The cables of a welding robot run through a chamber in its cast base. The chamber is open underneath for assembly, and this part closes it against dust and spatter.

Measured from the base's mounting face:
- The opening is 290 mm across. Around it lies a flat seat 9 mm up, in a round recess of 342 mm diameter.
- The seat has six M6 threads on a 318 mm circle, evenly spaced.
- Nothing may stand below the mounting face, as the base is set down on flat pads.

It carries no load but its own weight. It is taken off for work on the cables. Yearly need: 1,000.

Depth settles this cover. It has 9 mm for plate and screw heads together. A 4 mm plate with 3.3 mm button heads takes 7.3 mm, so 1.7 mm stays free above the mounting face.

The disc is 340 mm across. That leaves 1 mm all round in the recess and covers 25 mm of the seat outside the opening. The six holes are 7 mm for M6 screws, so the cover goes on without fiddling from below.

With no load to carry, mild steel S235 is enough. The outline and all holes are laser-cut in one run, with no bending or machining, and the disc is zinc-plated against damp from the floor.

The part in build123d (millimetres):

```python
"""Bottom plate. Its lower face is z = 0, which lies 5 mm above the base's mounting face; its upper face meets the seat."""

import math
from dataclasses import dataclass
from build123d import *

X, Y, Z = Vector(1, 0, 0), Vector(0, 1, 0), Vector(0, 0, 1)
PEDESTAL_H = 600
SHOULDER_X, SHOULDER_Z = 150, 445
LOWER_ARM_L = 900
ELBOW_OFFSET = 115
POSE = (14, -14.5, 37.5, -60, 50, 65)
STOCK = 3
LEAD_IN = 0.5
PITCH = {2.5: 0.45, 3: 0.5, 4: 0.7, 5: 0.8, 6: 1, 8: 1.25, 10: 1.5, 12: 1.75, 16: 2, 20: 2.5}
CLEAR = {2.5: 2.9, 3: 3.4, 4: 4.5, 5: 5.5, 6: 6.6, 8: 9, 10: 11, 12: 13.5, 16: 18.5, 20: 24}
DRILL_POINT = 140
MARK_W = 5  # each axis has two notches that a gauge key enters together at its zero
PLUGS = {10: (1, 8, 14, 3), 12: (1.5, 12, 17, 3), 20: (1.5, 14, 25, 4)}  # DIN 908: pitch, thread length, collar diameter and height
FOOT_SPAN = 411
FOOT_H = 40
GUIDE_SLEEVE_D = 35
GUIDE_SLEEVE_UP = 8
FOOT_R = FOOT_SPAN / math.sqrt(3)
BASE_R = 200
BASE_H = 180
BASE_REAR = -270
BASE_HALF = 167
DECK_Z = (72, 95)
HATCH_D, HATCH_COVER_D, HATCH_CIRCLE, HATCH_SUNK, HATCH_T = 290, 340, 318, 9, 4
JACK_HOLES = ((-95, 236), (-157, 192))
DRAIN_R, DRAIN_ANGLE, DRAIN_Z = 210, 102.5, 158
GALLERY_D, GALLERY_Z, GALLERY_R = 13, 81, (88, 235)
BOX_L = 130
BOX_Z = 95
PANEL_T = 4
POWER_SOCKET_AT = (-70, -42)
EARTH_AT, BASE_EARTH_AT, BASE_BRACKET_AT = (8, -16), (40, 58), (87, -26)
SLEEVE_SEAT_D = 66
MOTOR_1_Z, MOTOR_2_Y = 290, -15
BRACKET_T = 6
ARM_DECK_Y = -175
ARM_EARTH_AT = Vector(54, ARM_DECK_Y + 1.5, 196)
MOTOR_3_Y = -47
MOTOR_WALL_X = 62
MOTOR_5_ANGLE, MOTOR_6_ANGLE, LAY_ANGLE, MOTOR_4_ANGLE = 25, 115, -52, 58


@dataclass(frozen=True)
class Motor:
    side: float
    long: float
    pilot: float
    circle: float
    screw: int
    flange: float
    shaft: float
    shaft_l: float
    key: tuple = ()  # DIN 6885: width, and height over the shaft


@dataclass(frozen=True)
class Reducer:
    """Measured from the output face: the case flange lies between flange[0] and flange[1]."""
    d: float
    long: float
    flange: tuple
    pilot: float
    circle: float
    screw: int
    output: float
    output_circle: float
    output_screw: int
    output_count: int
    ratio: float


@dataclass(frozen=True)
class Teeth:
    module: float
    count: int
    shift: float
    start: float
    end: float
    backlash: float = 0.04  # comes off this gear's teeth; a mesh has that of both its gears

    @property
    def tip(self):
        return self.module * (self.count + 2 + 2 * self.shift)

    @property
    def root(self):
        return self.tip - 4.5 * self.module

    def centres(self, mate):
        return self.module * (self.count + mate.count) / 2


MAIN_MOTOR = Motor(120, 305, 110, 145, 8, 16, 24, 50, (8, 3))
ELBOW_MOTOR = Motor(100, 185, 80, 115, 8, 10, 19, 40, (6, 2.5))
WRIST_MOTOR = Motor(60, 125, 50, 70, 5, 7, 14, 20)
REDUCER_1 = Reducer(290, 85, (40, 65), 238, 266, 10, 200, 160, 12, 12, 36.75)
BRAKE_AMPS, MOTOR_AMPS = (0.8, 0.8, 0.6, 0.3, 0.3, 0.3), (6, 7.2, 3.2, 1.2, 1.2, 0.7)
REDUCER_1_Z = 90
T_PINION_1, T_CENTRE = Teeth(2, 28, 0, 71, 95, 0.08), Teeth(2, 112, 0, 0, 20, 0.08)
T_SHORT, T_LONG = Teeth(1, 11, 0.4, 34, 46), Teeth(1, 11, 0.4, 46, 58)
T_LAY_WHEEL, T_LAY, T_WHEEL_4 = Teeth(1, 73, -0.4, 0, 10), Teeth(1.5, 12, 0.4, 63, 83), Teeth(1.5, 104, -0.4, 0, 18, 0.11)
T_WHEEL_5, T_WHEEL_6 = Teeth(1, 121, -0.4, 0, 10, 0.06), Teeth(1, 97, -0.4, 26, 36)
MOTOR_1_X = -T_PINION_1.centres(T_CENTRE)


def sin(degrees):
    return math.sin(math.radians(degrees))


def cos(degrees):
    return math.cos(math.radians(degrees))


def tan(degrees):
    return math.tan(math.radians(degrees))


def polar(r, degrees, centre=(0, 0)):
    return centre[0] + r * cos(degrees), centre[1] + r * sin(degrees)


def plane(at, out):
    return Plane(Vector(at), x_dir=Y if abs(out.X) > 0.5 else X, z_dir=out)


def facing(at, out, turn=0):
    return Location(plane(at, out)) * Rot(0, 0, turn)


def lift(axis, level, u, v):
    """The point u, v of a sketch square to the axis: y, z across "x"; x, z across "y"; x, y across "z"."""
    return Vector({"x": (level, u, v), "y": (u, level, v), "z": (u, v, level)}[axis])


def ring(at, out, d, count, start=0):
    return [plane(at, out).from_local_coords(polar(d / 2, start + 360 * k / count)) for k in range(count)]


def four(size, centre=(0, 0)):
    return [(centre[0] + i * size[0] / 2, centre[1] + j * size[1] / 2) for i, j in ((-1, -1), (1, -1), (1, 1), (-1, 1))]


def oblong(size, r, centre=(0, 0)):
    return [(*p, r) for p in four(size, centre)]


def outline(corners, axis="z", level=0):
    """A face through corners (u, v) or (u, v, radius)."""
    points, bends = [lift(axis, level, *c[:2]) for c in corners], []
    for k, (p, corner) in enumerate(zip(points, corners)):
        r = corner[2] if len(corner) > 2 else 0
        back, on = (points[k - 1] - p).normalized(), (points[(k + 1) % len(points)] - p).normalized()
        half = back.get_angle(on) / 2
        bends.append([p + back * (r / tan(half)), p + (back + on).normalized() * (r / sin(half) - r), p + on * (r / tan(half))] if r else [p])
    edges = []
    for bend, following in zip(bends, bends[1:] + bends[:1]):
        edges += [Edge.make_three_point_arc(*bend)] if len(bend) > 1 else []
        edges.append(Edge.make_line(bend[-1], following[0]))
    return Face(Wire(edges))


def prism(corners, axis, start, end):
    return Solid.extrude(outline(corners, axis, start), lift(axis, end - start, 0, 0))


def spun(corners, at=(0, 0, 0), out=Z):
    """A half section of (radius, height, corner radius) turned about out."""
    return Solid.revolve(outline(corners, "y"), 360, Axis.Z).moved(facing(at, out))


@dataclass
class Seat:
    """A round machined recess or face: its floor lies at `at`, and it is open toward out. cored: the hole that is there before."""
    at: Vector
    out: Vector
    d: float
    high: float
    cored: float = 0
    fit: bool = False
    square: bool = False  # its mouth is a bearing's shoulder, and has no lead-in

    def solids(self):
        r = self.d / 2
        mouth = [(r, self.high - LEAD_IN), (r + LEAD_IN + 0.1, self.high + 0.1), (0, self.high + 0.1)] if self.fit and not self.square else [(r, self.high), (0, self.high)]
        return [spun([(0, 0), (r, 0), *mouth], self.at, self.out)]


@dataclass
class Pocket:
    """An oblong machined recess or face about `at`. band: only so much of its rim holds metal."""
    at: Vector
    out: Vector
    size: tuple
    r: float
    high: float
    band: float = 0

    def solids(self):
        return [prism(oblong(self.size, self.r), "z", 0, self.high).moved(facing(self.at, self.out))]


@dataclass
class Slot:
    """A groove as wide as its end mill, whose floor runs from `at` by `run`."""
    at: Vector
    out: Vector
    run: Vector
    high: float
    wide: float = MARK_W

    def solids(self):
        a, r = self.run.length / 2, self.wide / 2
        edges = [edge for s in (1, -1) for edge in (Edge.make_line((-s * a, -s * r), (s * a, -s * r)), Edge.make_three_point_arc((s * a, -s * r), (s * (a + r), 0), (s * a, s * r)))]
        shape = Solid.extrude(Face(Wire(edges)), Z * self.high)
        return [shape.moved(Location(Plane(self.at + self.run / 2, self.run, self.out)))]


@dataclass
class Holes:
    """Holes from spots on a face that looks toward out. kind: drill, flat, ream, tap (d and deep are the thread's) or sink (d at the face)."""
    spots: list
    out: Vector
    d: float
    deep: float
    kind: str = "drill"
    fine: float = 0
    point: float = DRILL_POINT

    @property
    def pitch(self):
        return self.fine or PITCH[self.d]

    @property
    def drilled(self):
        """Diameter and full depth of the drilled hole."""
        if self.kind == "tap":
            return round(self.d - self.pitch, 1), self.deep + 3 * self.pitch
        return (self.d - 0.2, self.deep + 1) if self.kind == "ream" else (self.d, self.deep)

    def solids(self):
        d, deep = self.drilled
        point = 0 if self.kind == "flat" else d / 2 / tan(self.point / 2)
        steps = [(self.d / 2, -self.deep), (d / 2, -self.deep)] if d < self.d else []
        half = [(0, -self.d / 2)] if self.kind == "sink" else [*steps, (d / 2, -deep), (0, -deep - point)]
        return [spun([(0, 0.5), (self.d / 2, 0.5), (self.d / 2, 0), *half], p, self.out) for p in self.spots]

    def places(self, above=0):
        """Where the screws of these holes stand."""
        return [facing(Vector(p) + self.out * above, self.out) for p in self.spots]


def take(*solids):
    add(list(solids), mode=Mode.SUBTRACT)


def machine(cuts):
    for cut in cuts.values():
        take(*cut.solids())


def disc(d, centre=(0, 0)):
    return Face(Wire.make_circle(d / 2, Plane((*centre, 0))))


def output_spots(reducer, at, out):
    return ring(at, out, reducer.output_circle, reducer.output_count)


def plug_holes(spots, out, d, wall):
    """DIN 908 threads through a wall into an oil room."""
    return Holes(spots, out, d, wall + 2 * PLUGS[d][0], "tap", PLUGS[d][0])


BRACKET_FOOT_SCREWS = Holes([(side * 18, -24, 0) for side in (-1, 1)], -Z, CLEAR[6], BRACKET_T + 1)


def bracket_spots(place, level=0):
    return [(place * Pos(x, y, level)).position for x, y, z in BRACKET_FOOT_SCREWS.spots]


FEET = [polar(FOOT_R, a) for a in (0, 120, 240)]
BOX_SCREWS = (230, 132)
BOX_AT, BOX_FLOOR = facing((BASE_REAR - BOX_L, 0, BOX_Z), X), 8
BASE_BRACKET = Pos(*BASE_BRACKET_AT, BOX_L - BOX_FLOOR - BRACKET_T) * Rot(0, 0, 90)
BOX_FLOOR_SCREWS = [*[(p.X, p.Y) for p in bracket_spots(BASE_BRACKET)], BASE_EARTH_AT]
DRAIN_AT, GALLERY_OUT = Vector(*polar(DRAIN_R, DRAIN_ANGLE), DRAIN_Z), Vector(*polar(1, DRAIN_ANGLE))
GALLERY_MOUTH = GALLERY_OUT * GALLERY_R[1] + Z * GALLERY_Z
BASE_CUTS = {
    "underside": Pocket(Vector(0, 0, 0), -Z, (600, 560), 45, STOCK + 1, 165),
    "hatch recess": Seat(Vector(0, 0, HATCH_SUNK), -Z, HATCH_COVER_D + 2, HATCH_SUNK, HATCH_D - 4),
    "screw face": Seat(Vector(0, 0, DECK_Z[0]), -Z, REDUCER_1.output, STOCK + 1, 50),
    "sleeve bore": Seat(Vector(0, 0, REDUCER_1_Z + 1), -Z, SLEEVE_SEAT_D, REDUCER_1_Z + 1 - DECK_Z[0], 54, fit=True),
    **{f"guide seat {k}": Seat(Vector(*FEET[k], GUIDE_SLEEVE_UP), -Z, GUIDE_SLEEVE_D, GUIDE_SLEEVE_UP, fit=True) for k in (1, 2)},
    "hatch screws": Holes(ring((0, 0, HATCH_SUNK), -Z, HATCH_CIRCLE, 6, 30), -Z, 6, 16, "tap"),
    "foot holes": Holes([(*p, 0) for p in FEET], -Z, CLEAR[16], FOOT_H + 5),
    "jacking threads": Holes([(x, side * y, 0) for x, y in JACK_HOLES for side in (-1, 1)], -Z, 10, FOOT_H + 3, "tap", point=118),
    "carrier screws": Holes(output_spots(REDUCER_1, (0, 0, DECK_Z[0]), -Z), -Z, CLEAR[12], DECK_Z[1] - DECK_Z[0] + 1),
    "carrier pilot": Seat(Vector(0, 0, REDUCER_1_Z), Z, REDUCER_1.output, DECK_Z[1] - REDUCER_1_Z, 50, fit=True),
    "drain face": Seat(DRAIN_AT, Z, 28, 8),
    "zero mark": Slot(Vector(0, 5 - BASE_R, BASE_H - 12), Z, -Y * 6, 12),
    "drain": plug_holes([DRAIN_AT], Z, 20, 14),
    "drain groove": Pocket(Vector(-20, 58, GALLERY_Z + 2), Z, (10, 68), 4.9, REDUCER_1_Z - GALLERY_Z - 2),
    "drain well": Holes([DRAIN_AT], Z, GALLERY_D - 3, DRAIN_Z - GALLERY_Z),
    "drain gallery": Holes([GALLERY_MOUTH + GALLERY_OUT * STOCK], GALLERY_OUT, GALLERY_D, GALLERY_R[1] + STOCK - GALLERY_R[0], point=118),
    "rear face": Pocket(Vector(BASE_REAR, 0, BASE_H / 2), -X, (2 * BASE_HALF + 50, BASE_H + 50), 45, 8),
    "box screws": Holes([(BASE_REAR, *p) for p in four(BOX_SCREWS, (0, BOX_Z))], -X, 6, 20, "tap"),
    "bracket and earth screws": Holes([(BASE_REAR, y, BOX_Z + z) for y, z in BOX_FLOOR_SCREWS], -X, 6, 20, "tap"),
}


def bottom_plate_flat():
    return disc(HATCH_COVER_D).cut(*[disc(CLEAR[6] + 0.4, (p.X, p.Y)) for p in BASE_CUTS["hatch screws"].spots]).face()


SHOULDER = (SHOULDER_X, SHOULDER_Z)
MOTOR_1_AT, MOTOR_2_AT = Vector(MOTOR_1_X, 0, MOTOR_1_Z), lift("y", MOTOR_2_Y, *SHOULDER)
AXIS_4 = (0, ELBOW_OFFSET)
LAY = polar(T_LAY.centres(T_WHEEL_4), LAY_ANGLE, AXIS_4)
WRIST_MOTORS = {4: polar(T_SHORT.centres(T_LAY_WHEEL), MOTOR_4_ANGLE, LAY), 5: polar(T_LONG.centres(T_WHEEL_5), MOTOR_5_ANGLE, AXIS_4),
                6: polar(T_SHORT.centres(T_WHEEL_6), MOTOR_6_ANGLE, AXIS_4)}
MOTOR_3_AT = Vector(0, MOTOR_3_Y, 0)


def motor_sockets(motor):
    """The mouths of the power and the resolver socket, and the way the plugs come out."""
    if motor is WRIST_MOTOR:
        return [Vector(-8, side * 10, -motor.long - 8) for side in (1, -1)], X
    return [Vector(motor.side / 2 + (13 if motor is MAIN_MOTOR else 8), side * 15, 42 - motor.long) for side in (1, -1)], Z


FRAME = Pos(0, 0, PEDESTAL_H) * Rot(0, 0, 180)
BASE = FRAME * Rot(0, 0, -POSE[0])
LOWER = FRAME * Pos(SHOULDER_X, 0, SHOULDER_Z) * Rot(0, POSE[1], 0)
ELBOW = LOWER * Pos(0, 0, LOWER_ARM_L) * Rot(0, POSE[2], 0)
PANEL = BASE * BOX_AT
PANEL_OUT = PANEL * Pos(0, 0, -PANEL_T)
POWER_SOCKET = PANEL_OUT * facing((*POWER_SOCKET_AT, 0), -Z)
EARTHS = {"Base": PANEL * facing((*BASE_EARTH_AT, BOX_L - BOX_FLOOR), -Z), "Arm": LOWER * facing(ARM_EARTH_AT, -Y)}
MOTORS = {1: (MAIN_MOTOR, FRAME * facing(MOTOR_1_AT, -Z, -90)), 2: (MAIN_MOTOR, FRAME * facing(MOTOR_2_AT, -Y, 180)), 3: (ELBOW_MOTOR, ELBOW * facing(MOTOR_3_AT, -Y, 180)),
          **{n: (WRIST_MOTOR, ELBOW * facing((MOTOR_WALL_X, *WRIST_MOTORS[n]), X, turn)) for n, turn in ((4, 180), (5, 180), (6, 270))}}


def point(place, *at):
    return list((place * Pos(*(at or (0, 0, 0)))).position)


def way(place, direction):
    return list((place * Pos(Vector(direction).normalized())).position - place.position)


def spot(link, at, direction, word="along", **words):
    return {"at": point(link, *at), word: way(link, direction), **words}


PHASE_MM2 = (1.5, 1.5, 0.75, 0.5, 0.5, 0.5)
ENDS = {"power": spot(POWER_SOCKET, (0, 0, -10), -Z, "out", on="Connector plate-1", drawn="Power socket-1", by="heavy-duty 40", amps=16, row=way(POWER_SOCKET, X)),
        "earth": spot(PANEL, (*EARTH_AT, 0), -X, "out", on="Earth screw-1", by="ring M4", row=way(PANEL, Z)),
        "base earth": spot(EARTHS["Base"], (0, 0, 0), -X, "out", on="Base earth screw-1", by="ring M6", row=way(EARTHS["Base"], Z)),
        "arm earth": spot(EARTHS["Arm"], (0, 0, 0), (0, 1, 0.5), "out", on="Arm earth screw-1", by="ring M6", row=way(EARTHS["Arm"], Z)),
        "brake supply": {"board": "Brake board-1", "ref": "J1"}, "brakes": {"board": "Brake board-1", "ref": "J2"}}
WIRES = [*[["PE", f"power.{pin}", f"{end}.1", "1.5 mm2 flex green-yellow"] for pin, end in ((25, "earth"), (29, "base earth"), (30, "arm earth"))],
         ["SERVICE", "power.26", "brake supply.1", "0.75 mm2 white", max(BRAKE_AMPS)], ["GND", "power.31", "brake supply.4", "0.75 mm2 violet", max(BRAKE_AMPS)],
         ["RELEASE", "power.27", "brake supply.2", "0.75 mm2 red", sum(BRAKE_AMPS)], ["GND", "power.28", "brake supply.3", "0.75 mm2 blue", sum(BRAKE_AMPS)]]
RESOLVER_CABLES = []
for n, (motor, at) in MOTORS.items():
    mouths, out = motor_sockets(motor)
    for end, mouth, plug in zip(("motor", "resolver"), mouths, ("M17 6", "M12 8") if motor is MAIN_MOTOR else ("M12 power 6", "M8 8")):
        ENDS[f"{end} {n}"] = spot(at, mouth, out, "out", on=f"Motor {n} stator-1", by=plug, row=way(at, Y), keyed="numbered sleeve and length of the branch")
    ENDS[f"input {n}"] = {"board": "Measurement board-1", "ref": f"J{n}", "keyed": "numbered sleeve"}
    size = f"{PHASE_MM2[n - 1]} mm2 flex 600 V"
    WIRES += [[f"{phase}{n}", f"power.{3 * n - 3 + k}", f"motor {n}.{k}", f"{size} {colour}", MOTOR_AMPS[n - 1]] for k, phase, colour in zip((1, 2, 3), "UVW", ("brown", "black", "grey"))]
    WIRES += [["PE", f"power.{18 + n}", f"motor {n}.4", f"{size} green-yellow"], [f"BRAKE{n}", f"brakes.{n}", f"motor {n}.5", "0.5 mm2 flex red", BRAKE_AMPS[n - 1]],
              ["GND", f"brakes.{n + 6}", f"motor {n}.6", "0.5 mm2 flex blue", BRAKE_AMPS[n - 1]]]
    for pin, (plus, minus, *colours) in enumerate((("EXCP", "EXCN", "white", "brown"), (f"SINP{n}", f"SINN{n}", "green", "yellow"), (f"COSP{n}", f"COSN{n}", "grey", "pink")), 1):
        cores = zip((plus, minus, "SHIELD"), (pin, pin + 4, 4 if pin == 1 else 8), (*colours, "bare"))
        RESOLVER_CABLES.append({"kind": "2x0.14 screened torsion robot cable, twisted pair, ETFE", "d": 2.4, "from": f"input {n}", "to": f"resolver {n}",
                                "cores": [[net, str(k), str(k), colour, 0.01] for net, k, colour in cores]})
flat = bottom_plate_flat()
thick = HATCH_T
cuts = None

with BuildPart() as part:
    extrude(flat, thick, dir=Z)
    machine(cuts or {})

result = part.part
```
